When a robot's elbow overruns its range, a hardened Ø12 pin is struck sideways, and this part must pass the blow to one of two rubber bumpers. It swings on a Ø59.9 journal, between a flange face and a circlip 14.1 mm apart. From the journal's axis, the pin sits at 49.5 mm radius and is struck 17 to 26 mm below the flange face. Six M4 screw heads, Ø7 × 4 mm, stand on that face at the same 49.5 mm radius, the nearest 30° to either side of the pin, and the part must swing clear of them. Two fixed lugs face each other at 78 mm radius, each 43.7 mm from the centre line. The bumpers are Ø20 × 30 mm with M6 × 10 studs, and should be nipped by 0.3 mm. The blow is 12.6 J, which gives 3.1 kN at a bumper after 8 mm. Quantity: 300 a year.

Pin and bumpers lie on the same side of the pivot, so a ring with one arm does the job. The arm is 28 mm wide: 14 mm each side plus a 30 mm bumper, less 0.3 mm nip, makes the 43.7 mm to each lug.

At a bumper 3.1 kN × 78 mm is 242 N m, so the pin carries 242 / 0.0495 = 4.9 kN. The arm is weakest across the pin hole. There 3,100 × 28.5 = 88,000 N mm gives 52 MPa in bending. But the pin is struck some 28.5 mm below the lever's middle, so 4.9 kN also twists the arm with 140 N m. That is 103 MPa of shear in its 28 × 14 mm section, which C45 still bears. The mouth of the pin hole doesn't: 4,900 / (12 × 14) + 6 × 140,000 / (12 × 14²) = 386 MPa, over the 340 MPa at which normalised C45 yields, so the pin would work loose. The lever must therefore be made of 42CrMo4, quenched and tempered to a yield of at least 750 MPa; its shape stays.

I laser cut the blank and face it to 14 mm, which leaves 0.1 mm under the circlip. The Ø60 pivot is bored and the pin hole reamed for a 0.03 mm press fit. M6 threads in both flanks take the bumpers.

Two weak points remain for test. The Ø20 bumpers overhang the 14 mm edge by 3 mm on each side. The pin is also struck well below the lever, which tips it on its journal.

The part in build123d (millimetres):

```python
"""J3 stop lever."""

import math
from dataclasses import dataclass
from build123d import *

SLIP, PRESS = 0.03, 0.03  # play of a pilot, and interference of a pressed pin or ring
LIGHT_PRESS = 0.015  # of the reducers' dowels, and of a bearing on its shaft
PITCH = {2: 0.4, 3: 0.5, 4: 0.7, 5: 0.8, 6: 1, 8: 1.25}


@dataclass(frozen=True)
class Trunnion:
    """The hollow pin on the cable side of a fork, with its thin section bearing d x od x b.
    mark: the angle of the hole for the zero pin. stop: the pin of a stop lever that turns on its back.
    holds_bearing: the inner ring is pressed on up to its shoulder and the outer ring slides in the link; else the other way round."""
    d: float; od: float; b: float; bore: float; flange_d: float; flange: float; pcd: float; count: int; screw: int; mark: float; stop: float = 0; holds_bearing: bool = False

    @property
    def journal(self):
        return self.d + (LIGHT_PRESS if self.holds_bearing else -SLIP)

    @property
    def seat(self):  # in the link
        return self.od + (SLIP / 2 if self.holds_bearing else -PRESS)

    @property
    def sunk(self):  # how deep the bearing lies in the link
        return self.b - (FLOAT if self.holds_bearing else 0)


J3_TRUNNION = Trunnion(60, 78, 10, 48, 116, 7, 99, 6, 4, 60, 12)
LEVER_T = 14
LEVER_R = 44
LEVER_HALF = 14
LEVER_END = 90
LEVER_ARM = 78
LEVER_PIVOT = 60
FLOAT = 0.5  # between the sliding ring of a trunnion's bearing and its shoulder


def level(z, way=1):
    return Plane((0, 0, z), x_dir=(1, 0, 0), z_dir=(0, 0, way))


def beside(side, u):
    return Plane((0, side * u, 0), x_dir=(1, 0, 0), z_dir=(0, side, 0))


@dataclass
class Holes:
    """Like holes below a plane. kind: drill, tap (depth is the thread's), ream, bore (a fit), flat (a flat floor) or notch (in an edge).
    above: how far the cut reaches over the plane. cored: the diameter that is open before the cut."""
    kind: str; plane: Plane; points: list; d: float; depth: float; above: float = 0; lead: float = 0; cored: float = 0

    @property
    def drill_d(self):
        return {"tap": self.d - PITCH.get(self.d, 0), "ream": self.d - 0.2}.get(self.kind, self.d)

    @property
    def drill_depth(self):
        return self.depth + {"tap": 2 * PITCH.get(self.d, 0), "ream": 1}.get(self.kind, 0)

    def places(self, lift=0):
        return [self.plane.location * Pos(x, y, lift) for x, y in self.points]

    def cutters(self):
        r, core, top = self.d / 2, self.drill_d / 2, self.above
        outline = [(0, top), *([(r + self.lead, top), (r, top - self.lead)] if self.lead else [(r, top)]), (r, -self.depth)]
        if self.kind in ("tap", "ream"):
            outline += [(core, -self.depth), (core, -self.drill_depth)]
        point = 0 if self.kind in ("bore", "flat", "notch") else core * math.tan(math.radians(31))
        tool = spun([*outline, (0, -self.drill_depth - point)])
        return [place * tool for place in self.places()]


def drill(holes):
    """Cuts a table of holes out of the part that is being built."""
    for group in holes.values():
        add(group.cutters(), mode=Mode.SUBTRACT)


def spun(outline, plane=Plane.XY, rounds=()):
    """A body of revolution about a plane's normal, from (radius, height) corners; rounds: (corner's number, radius)."""
    with BuildPart() as body:
        with BuildSketch(Plane.XZ) as half:
            with BuildLine():
                Polyline(*outline, close=True)
            make_face()
            for corner, radius in rounds:
                fillet(half.vertices().sort_by_distance((*outline[corner], 0))[0], radius)
        revolve(axis=Axis.Z)
    return body.part if plane is Plane.XY else plane * body.part


BUMPER_STUD = 6
BUMPER_STUD_L = 10
LEVER_HOLES = {"pivot": Holes("bore", level(LEVER_T), [(0, 0)], LEVER_PIVOT, LEVER_T + 0.5, lead=0.3, cored=LEVER_PIVOT - 3),
               "pin hole": Holes("ream", level(LEVER_T), [(-J3_TRUNNION.pcd / 2, 0)], J3_TRUNNION.stop - PRESS, LEVER_T + 1, lead=0.3),
               **{f"bumper thread {side}": Holes("tap", beside(side, LEVER_HALF), [(-LEVER_ARM, -side * LEVER_T / 2)], BUMPER_STUD, BUMPER_STUD_L + 1.5) for side in (-1, 1)}}


def lever_blank():
    """J3's axis is the origin."""
    with BuildSketch() as blank:
        Circle(LEVER_R)
        Rectangle(LEVER_END, 2 * LEVER_HALF, align=(Align.MAX, Align.CENTER))
        fillet(blank.vertices().filter_by_position(Axis.X, -LEVER_R, -1), 6)
        fillet(blank.vertices().group_by(Axis.X)[0], 2)
        Circle(LEVER_HOLES["pivot"].cored / 2, mode=Mode.SUBTRACT)
    return blank.sketch


blank = lever_blank()
thick = LEVER_T
holes = LEVER_HOLES

with BuildPart() as sheet:
    extrude(blank, thick, dir=(0, 0, 1))
    drill(holes)

result = sheet.part
```
